- Adds lift high up in the aft bay of a flooded underwater vehicle, under a removable metal cover.
- Datum: the hull's axis. The float rests on two flat frame members whose top faces lie 130 mm above it, from 101.6 to 152.4 mm out on each side.
- The cover above has an inside radius of 221.96 mm about the axis.
- Fore and aft stand upright ribs with 105.3 mm between their faces. Two floats share each of the two gaps.
- Lift wanted: at least 2.5 kg in sea water from all four together.
- Sea pressure 50 bar on all sides.
- Comes out by hand once the cover is off.
- 12 a year.

Lift at 50 bar needs a foam that doesn't crush, so I use syntactic foam of 385 kg/m³ rated for 100 bar. The ribs, frame and cover already enclose the float on every side, so it needs no holes or screws.

It is a plain slice, milled from a slab: flat below, and curved above to a radius of 221.66 mm, 0.3 mm under the cover. At 52.4 mm thick, two slices leave 0.5 mm in the gap and lift out one at a time.

The curve would run out to a feather edge on each side. I cut it off at 172.4 mm from the middle, where 9 mm of height is left, because a thinner edge chips in the hand.

The section is about 230 cm², so a slice holds 1.2 l and lifts 1.2 × (1.025 − 0.385) = 0.77 kg. Four give 3.1 kg.

CAD program (build123d, mm):

```python
"""Trim float. A slice of foam between two deck ribs; y looks outward, from the longerons' face."""

from build123d import *

HULL_R = 225
ROOM_Y, ROOM_Z = 152.4, 130  # half sizes of the room inside the skin
COVER_T = 3.04
FLOAT_T, FLOAT_R = 52.4, HULL_R - COVER_T - 0.3

with BuildPart() as slice_:
    with BuildSketch():
        with Locations((0, -ROOM_Z)):
            Circle(FLOAT_R)
        Rectangle(2 * ROOM_Y + 40, HULL_R, align=(Align.CENTER, Align.MIN), mode=Mode.INTERSECT)
    extrude(amount=FLOAT_T)

result = slice_.part
```
